In a crossed roller bearing, neighbouring rollers turn about axes nearly at right angles and would rub where they meet. Something must keep each pair apart.

1. The rollers are 4 mm in diameter and 3.8 mm long, 22 of them on a 35 mm circle.
2. The closest gap between two neighbours is 0.93 mm.
3. The channel is 4 mm square in section.
4. The full set needs some free play round the circle for heat and swelling: 0.3 to 0.6 mm in total.
5. It works in lithium grease, which must reach both rollers. The output turns at up to 75 rpm.
6. It carries only the push between rollers, no bearing load.
7. One goes in each gap: 88,000 a year.

With 88,000 a year and almost no load, this is a moulded PA6 piece. It is a small drum, 2.9 mm across and 1.8 mm long, which stays about 0.1 mm clear of the channel's walls at the closest point.

Each end is hollowed for its own roller, and the two hollows lie crosswise because the rollers do. Their radius is 2.2 mm against the roller's 2.0, so contact stays near the middle and grease can enter at the sides. The hollows also keep the spacer in place between its rollers.

The web between the hollows is 0.91 mm. That leaves 0.02 mm in each gap and 0.44 mm round the whole set. A 1.2 mm hole through the web passes grease from one roller to the next.

Each hollow opens fully toward its own end, so a mould that parts at the middle needs no slides.

The model, in build123d:

```python
"""Roller spacer. Hollowed crosswise for its two rollers, with a hole for grease."""

from math import hypot, pi, sin
from build123d import *

RACE_PCD = 35
ROLLERS = 22
ROLLER_D = 4
ROLLER_SKEW = sin(pi / ROLLERS)
ROLLER_GAP = RACE_PCD * ROLLER_SKEW / hypot(1, ROLLER_SKEW) - ROLLER_D
SPACER_WEB = ROLLER_GAP - 0.02  # 0.44 of play in the whole set, for heat and swelling; the last spacer is picked to leave it
SPACER_D, SPACER_L, SPACER_HOLLOW_R, SPACER_HOLE = 2.9, 1.8, 2.2, 1.2

hollow_z = SPACER_WEB / 2 + SPACER_HOLLOW_R
with BuildPart() as spacer:
    Cylinder(SPACER_D / 2, SPACER_L)
    with Locations(Location((0, 0, hollow_z), (90, 0, 0)), Location((0, 0, -hollow_z), (0, 90, 0))):
        Cylinder(SPACER_HOLLOW_R, 2 * SPACER_D, mode=Mode.SUBTRACT)
    Hole(SPACER_HOLE / 2)

result = spacer.part
```
